The rotor drives gas down from a DN100 inlet, at least 130 l/s of nitrogen. It turns at 60,000 rpm, clockwise seen from the inlet, at up to 120 °C. Heights are from its lower end.

- **Seat:** a steel sleeve with a 20.00 mm socket, 4 mm deep, centres it at 62 mm. The shaft is 11.97 mm. A 17 mm nut clamps it at 86 mm with 7.5 kN.
- **Inside:** a fixed 34 mm column up to 59.5 mm.
- **Drag stages:** a smooth drum runs between fixed walls of 86.8 mm (up to 37 mm) and 79.5 mm (up to 30 mm).
- **Vane discs:** undersides at 41.5, 50.5, 59.5, 68.5, 80, 91.5 and 105.5 mm. Three are 2.6 mm high with 66.6 mm bore, two 3.4 and 56.6 mm, two 4.15 and 47.6 mm. Their halves slide in sideways.
- **Surround:** 98.4 mm bore; inlet face at 128 mm.

It must be balanced in two planes. 1,000 a year.

Speed sets the stresses, so the rotor is one piece of 7075: forged, turned, five-axis milled and balanced.

- **Drum.** It is 86 mm outside with a 3 mm wall. Hoop stress is 2,810 × 270² = 205 MPa, about half the yield I allow for a warm forging. It grows 205 × 43/71,700 = 0.12 mm in radius, out of a 0.4 mm gap.
- **Blades.** Seven rows of 27 reach 97 mm, 0.7 mm from the surround. They flatten from 43° at the inlet, for speed, to 20° at the bottom, for compression. Their twist keeps every fibre radial, so speed doesn't bend them. The longest carry 2,810 × 6,283² × (0.0485² - 0.0275²)/2 = 89 MPa at the root.
- **Necks.** Between rows the hub is 4.5 mm deeper, which clears the vane discs by 0.8 mm. The gaps are open to a cutter from outside.
- **Seat.** A 20.015 mm pilot tightens in the steel socket with heat.
- **Balance.** Six M3 holes lie beside the nut and six under the drum's disc.

CAD program (build123d, mm):

```python
"""Rotor."""

from collections import namedtuple
from itertools import accumulate
from math import radians, sin, tan
from build123d import *

PITCH = {2: 0.4, 2.5: 0.45, 3: 0.5, 4: 0.7, 5: 0.8, 6: 0.75, 8: 1, 10: 1, 20: 1}
EDGE = 0.5
DRUM_Z = 82
STACK_Z = 123.5
HUB_Z = 144
NUT_Z = 168
HUB_D = 12
PILOT_R, PILOT_H, PILOT_TIGHT = 10, 4.5, 0.015  # the rotor's pilot stands inside the steel sleeve: speed and heat tighten it
TIP_R, BLADES, BLADE_T, HOLLOW_R, TOP_ROW = 48.5, 27, 0.8, 14, (9, 43)
Stage = namedtuple("Stage", "name pitch root lift height blade vane vents")  # lift: from the stator's seat to the row above it
UPPER = Stage("Upper", 14, 27.5, 5.5, 7.5, 37, 33, 0)
MIDDLE = Stage("Middle", 11.5, 32, 4.5, 6, 28, 25, 4)
LOWER = Stage("Lower", 9, 37, 3.8, 4.2, 20, 18, 0)
STAGES = [LOWER] * 3 + [MIDDLE] * 2 + [UPPER] * 2
*STATOR_Z, SHOULDER_Z = accumulate((s.pitch for s in STAGES), initial=STACK_Z)
SLOT = 0.7
INNER_RIM = 3
HUB_GAP = 0.8
DRUM_R, DRUM_WALL, DRUM_H, DISC_T, BELL_R = 43, 3, 38, 6, 19
BALANCE_R, BELL_BALANCE_R, BALANCE_HOLES, BALANCE_TAP = 11, 26, 6, 6  # M3; the built pump is trimmed in the holes beside the rotor's nut and on a second nut, at the shaft's lower end
ROWS = [(z + s.lift - DRUM_Z, s.root, *((s.height, s.blade) if z < STATOR_Z[-1] else TOP_ROW)) for z, s in zip(STATOR_Z, STAGES)]
ROTOR_H, NECK_DEEP = ROWS[-1][0] + ROWS[-1][2], SLOT + INNER_RIM + HUB_GAP
PILOT_OUT = [(PILOT_R - 0.3, HUB_Z - DRUM_Z), *((PILOT_R + PILOT_TIGHT / 2, HUB_Z - DRUM_Z + up) for up in (EDGE, PILOT_H))]
ROTOR_GAPS = [(root - NECK_DEEP, below, z) for below, (z, root, _, _) in zip([DRUM_H] + [z + height for z, _, height, _ in ROWS], ROWS)]
UP, DOWN, CUT = (Align.CENTER, Align.CENTER, Align.MIN), (Align.CENTER, Align.CENTER, Align.MAX), Mode.SUBTRACT
FLIP = Rot(180, 0, 0)


def corners(wide, high, at=(0, 0)):
    return [(at[0] + u * wide / 2, at[1] + v * high / 2) for u, v in ((-1, -1), (1, -1), (1, 1), (-1, 1))]


def turned(outside, inside=None):
    inside = inside or [(0, outside[0][1]), (0, outside[-1][1])]
    with BuildPart() as body:
        with BuildSketch(Plane.XZ):
            Polygon(*outside, *inside[::-1], align=None)
        revolve(axis=Axis.Z)
    return body.part


def drilled(d, depth):
    Cylinder(d / 2, depth, align=DOWN, mode=CUT)


def tapped(d, depth):
    drilled(d, depth)
    drilled(d - PITCH[d], depth + 2 * PITCH[d])


def blade(z, root, height, angle):
    """Twisted so that every fibre is radial and speed can't bend it; the angle holds at mid-span. The upper edge leads: the rotor turns clockwise, seen from the inlet."""
    land, lean = BLADE_T / sin(radians(angle)) / 2, 2 / (root + TIP_R) / tan(radians(angle))
    with BuildPart() as one:
        for x in (root - NECK_DEEP + 1, TIP_R + 1):
            with BuildSketch(Plane.YZ.offset(x)):
                Polygon(*((lean * x * (height / 2 - up) + side, z + height / 2 + up) for side, up in corners(2 * land, height + 1)), align=None)
        loft(ruled=True)
        with Locations((0, 0, z)):
            Cylinder(TIP_R, height, align=UP, rotation=(0, 0, 180), mode=Mode.INTERSECT)
    return one.part


hub = [(DRUM_R, 0), (DRUM_R, DRUM_H)]
for (neck, below, _), (z, root, height, _) in zip(ROTOR_GAPS, ROWS):
    hub += [(neck, below), (neck, z), (root, z), (root, z + height)]
with BuildPart() as rotor:
    add(turned(hub))
    with Locations(FLIP):
        drilled(2 * (DRUM_R - DRUM_WALL), DRUM_H - DISC_T)
        drilled(2 * BELL_R, HUB_Z + PILOT_H - DRUM_Z)
    add(turned(PILOT_OUT))
    with Locations((0, 0, ROTOR_H)):
        CounterBoreHole(HUB_D / 2, HOLLOW_R, DRUM_Z + ROTOR_H - NUT_Z)
    with Locations(Pos(0, 0, NUT_Z - DRUM_Z)), PolarLocations(BALANCE_R, BALANCE_HOLES):
        tapped(3, BALANCE_TAP)
    with Locations(Pos(0, 0, DRUM_H - DISC_T) * FLIP), PolarLocations(BELL_BALANCE_R, BALANCE_HOLES):
        tapped(3, BALANCE_TAP)
    blades = [blade(*row) for row in ROWS]
    with PolarLocations(0, BLADES, 180 / BLADES):
        add(blades)

result = rotor.part
```
